On a spring-loaded hand stamp, a thumb-worked piece must hold the handle part-way down while the user sets the number. It lies flat on the sliding collar and turns with a pin whose 2 mm tenon stands at x −3, y −10 mm from the axis of a fixed 9.92 mm post; friction at the pin keeps it where it is put. It must reach through a slit 2.9 mm high in an 18 mm sleeve round the post, open on the side facing 205 degrees to within 3.3 mm of the axis, and enter a groove 2.7 mm high and 7.5 mm in diameter. The handle's underside is 10.5 mm above the collar, the upward load is up to 30 N, and 500 are made a year.

The load is small and the piece is in full view, so it is laser cut from 2.5 mm brass sheet, C260, and polished. That thickness leaves 0.2 mm of play in the groove and 0.4 mm in the slit.

At rest the nose stands about 1 mm clear of the post. A turn of 13.5 degrees brings it to the groove's floor, with about 1.1 mm of overlap along 2 mm of edge: 30 / 2.2 = 14 MPa. The load is along the pin, so it does not tend to turn the latch out.

The thumb horn is about 20 mm from the pin and the nose 7 to 9 mm, so the thumb has a lever of more than two to one. The throat is curved back to lie within the slit. The 2 mm hole is countersunk to 2.8 mm on top, so that the tenon can be riveted flush. Corners are rounded to 0.4 mm.

CAD program (FreeCAD, mm):

```python
"""Latch."""

import FreeCAD as App
import Part
from FreeCAD import Vector

RIVET = 0.4  # depth of the countersink that a tenon is riveted into
LATCH_T = 2.5
LATCH_R = 0.4
LATCH_AT = (-3, -10)
LATCH_BACK = [(1, -10), (-3, -12), (-8, -12.8), (-13.5, -10), (-16.5, -3.5), (-20.5, 0)]
LATCH_HORN = [(-20.5, 1.8), (-17, 1.5), (-14.5, -1), (-12.5, -6)]
LATCH_NOSE = [(-9.5, -1), (-5.9, -1), (-5.1, -3)]
LATCH_THROAT = [(-7.5, -4.5), (-9, -7), (-7, -9), (-3.5, -8), (-1, -8.7), (1, -9)]
LATCH_SHANK = 2


def spline(points):
    curve = Part.BSplineCurve()
    curve.interpolate([Vector(x, y, 0) for x, y in points])
    return curve.toShape()


def polyline(points):
    return Part.makePolygon([Vector(x, y, 0) for x, y in points]).Edges


outline = Part.Wire(
    [spline(LATCH_BACK)]
    + polyline([LATCH_BACK[-1], LATCH_HORN[0]])
    + [spline(LATCH_HORN)]
    + polyline([LATCH_HORN[-1], *LATCH_NOSE, LATCH_THROAT[0]])
    + [spline(LATCH_THROAT)]
    + polyline([LATCH_THROAT[-1], LATCH_BACK[0]])
)
latch = Part.Face(outline).extrude(Vector(0, 0, LATCH_T))
upright = [e for e in latch.Edges if e.BoundBox.ZLength > LATCH_T / 2]
latch = latch.makeFillet(LATCH_R, upright)

shank = Part.makeCylinder(LATCH_SHANK / 2, LATCH_T, Vector(*LATCH_AT, 0))
countersink = Part.makeCone(
    LATCH_SHANK / 2, LATCH_SHANK / 2 + RIVET, RIVET, Vector(*LATCH_AT, LATCH_T - RIVET)
)
latch = latch.cut(shank).cut(countersink)

result = latch
Part.show(result)
```
